The gears that drive a floor robot's brush roller need a cover against hair and dust. It also carries the outer ends of two spindles. 60,000 a year.

Datum: the motor's axis, on the face of the plate that carries the gears; u runs along the line of centres, height away from the plate.
- u = 0: motor shaft up to 10 mm high; screw heads reach a radius of 10.5 mm.
- u = 19.2: a fixed 3 mm steel pin, ending at 10.9 mm. Its gear has a tip radius of 14.6 mm and a top at 9 mm.
- u = 36.8: the roller's acetal gear, tip radius 13.4 mm. Its 2.44 mm spigot runs from 9 to 11.4 mm and needs a bearing.

The frame offers two fixing points for 2.9 mm screws, at (12.3, -20.6) and (13.4, 20.2). The last mesh carries up to 8.6 N at 1,100 rpm. Height available: 15 mm.

The cover has to be a bearing as well as a lid, so I make it of PA6, in which the acetal spigot can turn without a bush. It is injection moulded as an open shell, with all openings along one direction.

The outline joins three circles of 13.4, 17 and 15.8 mm radius. With 1.6 mm walls, that leaves about 0.8 mm round both gears at the mouth and 1.3 mm past the motor's screw heads. The shell is 12 mm high; its ceiling at 10.4 mm clears the motor shaft by 0.4 mm.

Two short bosses come down to 9.2 mm and limit the gears' end play. One holds the steel pin in a 2.97 mm press seat, so the pin is supported at both ends. The other has a 2.56 mm hole, which gives the spigot 0.12 mm of play.

Two lugs, 1.5 mm thick, reach the fixing points. Their screws clamp cover and plate to the frame together, so the cover needs no screws of its own.

The part in CadQuery (millimetres):

```python
"""Gear cover."""

import math
import cadquery as cq

WALL = 2.0
DRAFT = 0.6
BIG = dict(d=2.9, length=9.5, head=5.5, high=2.4, pilot=2.3, clear=3.2, boss=6.0)  # thread-forming screws
PIN_TIGHT = 0.03
CASE_WALL = 1.6
PIN_L = 12.0
PIN_FLOOR = 0.9
ROLLER_Y = 18.0
ROLLER_R = 19.0
FRAME_X = (-93.0, 79.0)
ROLLER_STAGES, ROLLER_GEAR_ANGLE, GEAR_COVER_H = [(0.8, 13, 35), (0.8, 12, 32)], 140.0, 12.0
GEAR_COVER_SCREWS = [(-14.0, 19.0), (13.0, 49.5)]
GEAR_LUG_T = 1.5


def polar(r, angle, at=(0, 0)):
    return at[0] + r * math.cos(math.radians(angle)), at[1] + r * math.sin(math.radians(angle))


def capsule(a, ra, b, rb):
    """Two circles and the tangents between them."""
    way = math.degrees(math.atan2(b[1] - a[1], b[0] - a[0]))
    turn = math.degrees(math.acos((ra - rb) / math.dist(a, b)))
    p, q, r, s = polar(ra, way - turn, a), polar(rb, way - turn, b), polar(rb, way + turn, b), polar(ra, way + turn, a)
    return (
        cq.Workplane("XY")
        .moveTo(*p)
        .lineTo(*q)
        .threePointArc(polar(rb, way, b), r)
        .lineTo(*s)
        .threePointArc(polar(-ra, way, a), p)
        .close()
    )


def cylinders(d, points, z0, z1):
    return cq.Workplane("XY", origin=(0, 0, z0)).pushPoints(points).circle(d / 2).extrude(z1 - z0)


ROLLER_SPINDLES = [sum(m * (a + b) / 2 for m, a, b in ROLLER_STAGES[:k]) for k in range(3)]
GEAR_PLANE = cq.Plane(
    origin=(FRAME_X[1] + WALL, *polar(ROLLER_SPINDLES[2], ROLLER_GEAR_ANGLE, (ROLLER_Y, ROLLER_R))),
    xDir=(0, *polar(-1, ROLLER_GEAR_ANGLE)),
    normal=(1, 0, 0),
)
GEAR_LUGS = [GEAR_PLANE.toLocalCoords(cq.Vector(0, *p)).toTuple()[:2] for p in GEAR_COVER_SCREWS]
ROLLER_GEAR_Z = (0.4, 4.6, 9.0)

motor, middle, roller = ((u, 0) for u in ROLLER_SPINDLES)


def gear_cover_body(height, grow=0):
    """The outline, true to size at the open end and narrowing by the draft."""
    gears = capsule(motor, 13.4 + grow, middle, 17 + grow).extrude(height, taper=DRAFT)
    last = cq.Workplane("XY").center(*roller).circle(15.8 + grow).extrude(height, taper=DRAFT)
    return gears.union(last)


cover = gear_cover_body(GEAR_COVER_H)
for p in GEAR_LUGS:
    cover = cover.union(capsule(p, 3.4, (p[0], p[1] * 0.7), 3.4).extrude(GEAR_LUG_T))
cover = (
    cover.cut(gear_cover_body(GEAR_COVER_H - CASE_WALL, -CASE_WALL))
    .union(cylinders(6, [middle], ROLLER_GEAR_Z[2] + 0.2, GEAR_COVER_H - CASE_WALL))
    .union(cylinders(5.6, [roller], ROLLER_GEAR_Z[2] + 0.2, GEAR_COVER_H - CASE_WALL))
    .cut(cylinders(3 - PIN_TIGHT, [middle], ROLLER_GEAR_Z[2], PIN_FLOOR - WALL + PIN_L + 0.15))
    .cut(cylinders(2.56, [roller], ROLLER_GEAR_Z[2], GEAR_COVER_H))
    .cut(cylinders(BIG["clear"], GEAR_LUGS, 0, WALL))
)

result = cover
```
